In a small toy aircraft, a soft lithium pouch cell lies on the floor of a plastic box, 2.5 mm below a circuit board, and something must hold it there, cushion it in falls from 1.5 m and give way when it swells with age. Taking the cell's centre as datum, its pouch covers x = -6 to 8.5 and y = -8.5 to 8.5 mm; the end beyond x = -6 is a taped protection board, whose leads are soldered to the circuit board at about x = -7.7 and must stay free. Chips up to 1.2 mm tall hang under the board. The cell weighs 2.9 g, and assembly has to be quick: 200,000 a year.

Holding, cushioning and yielding all suit one piece of foam with adhesive on both faces. It is cut from strip on a steel-rule die, which is quick and needs only a cheap tool.

The pad is 14 x 16.5 mm, so it covers nearly the whole pouch and stays 0.25 mm inside its edges. Centred on the pouch, it ends at x = -5.75, clear of the leads.

It is 3 mm thick when free and is squeezed to 2.5 mm, or by 17 %. That keeps it pressed on both faces, and the foam can still give as the cell swells. It also sinks in round the chips, below which 1.3 mm of the gap remains. The corners have a 1 mm radius.

CAD program (build123d, mm):

```python
"""Cell pad. The origin is the middle of its face on the cell, at x = 1.25, y = 0 from the cell's centre; z points up to the board."""

from build123d import *

PAD_L, PAD_W, PAD_R, PAD_T = 14, 16.5, 1, 3  # free size, in a gap of 2.5; it takes up the cell's swelling

with BuildPart() as pad:
    with BuildSketch():
        RectangleRounded(PAD_L, PAD_W, PAD_R)
    extrude(amount=PAD_T)

result = pad.part
```
